At a robot's shoulder a crank turns beside the lower arm on the same axis, and this part is the journal between them. The datum is the lower arm's machined face. It has a 100 mm bore, 26 mm deep, and six M10 threads on a 126 mm circle. The crank's face lies 34 mm away and turns past whatever is fixed to the arm. From that face on, the crank holds a needle bearing whose inner ring, 70 x 80 x 30 mm, is pressed onto this part and must butt against a shoulder. The bearing centres one drive on the other, so the ring has to run true to the 100 mm bore. At the drive's peak the crank may push sideways with 70 kN; take it at the bearing's middle. Grease and some dust reach it. 120 a year.

Everything here is round on one axis, so I turn it from C45. What matters is that bearing seat and pilot are true to each other; both are ground in one set-up.

The pilot is 100 mm less 0.03 and enters the arm by 10 mm. A flange, 148 across and 14 thick, takes the six screws; with 10 mm heads on it, 10 mm is left to the crank. A 78 mm neck then runs out to 34 mm, where it forms the shoulder: 4 mm of seat for the ring, yet lower than the ring's 80 mm track. The seat is 70 mm plus 0.025, for a press fit, and 30 long.

The part is bored 44 mm through. At the neck's root the bending is 70,000 x 35 / 41,900 = 58 MPa, which C45 carries without heat treatment.

CAD program (OpenSCAD, mm):

```openscad
// Crank stub.

$fn = 192;

CLEAR_M10 = 11;
SLIP = 0.03;  // taken off the pilot's diameter, so that it slides into the arm's bore

HUB_PILOT = 100;
STUB_BEARING = [70, 100, 30];
STUB_FIT = 0.025;  // m5; the two fits take 0.05 of the needle bearing's C4 clearance of 0.09 to 0.125
STUB_PCD = 126;
STUB_COUNT = 6;
STUB_FACE = 32;
STUB_FLANGE = 14;
CRANK_FACE = 2;

eps = 1;

function xy(p) = [p[0], p[1]];

function towards(from, to, distance) = from + (to - from) * distance / norm(to - from);

// The corners of a turned profile; a corner [r, z, c] is broken by c.
function chamfered(profile) =
    let (n = len(profile))
    [for (k = [0 : n - 1])
        let (p = profile[k])
        each len(p) == 3
            ? [for (other = [profile[(k + n - 1) % n], profile[(k + 1) % n]])
                towards(xy(p), xy(other), p[2])]
            : [p]];

module turned(profile) {
    rotate_extrude()
        polygon(chamfered(profile));
}

module ring(pcd, count) {
    for (k = [0 : count - 1])
        rotate([0, 0, 180 / count + 360 * k / count])
            translate([pcd / 2, 0, 0])
                children();
}

STUB_SHOULDER = STUB_FACE + CRANK_FACE;
STUB_PILOT_R = (HUB_PILOT - SLIP) / 2;
STUB_BEARING_R = (STUB_BEARING[0] + STUB_FIT) / 2;
STUB_END = STUB_SHOULDER + STUB_BEARING[2];
STUB = [
    [22, -10, 1],
    [STUB_PILOT_R, -10, 1],
    [STUB_PILOT_R, 0],
    [74, 0, 0.5],
    [74, STUB_FLANGE, 1],
    [39, STUB_FLANGE],
    [39, STUB_SHOULDER, 0.5],
    [STUB_BEARING_R, STUB_SHOULDER],
    [STUB_BEARING_R, STUB_END, 1],
    [22, STUB_END, 1]
];

difference() {
    turned(STUB);
    ring(STUB_PCD, STUB_COUNT)
        translate([0, 0, -eps])
            cylinder(d = CLEAR_M10, h = STUB_FLANGE + 2 * eps);
}
```
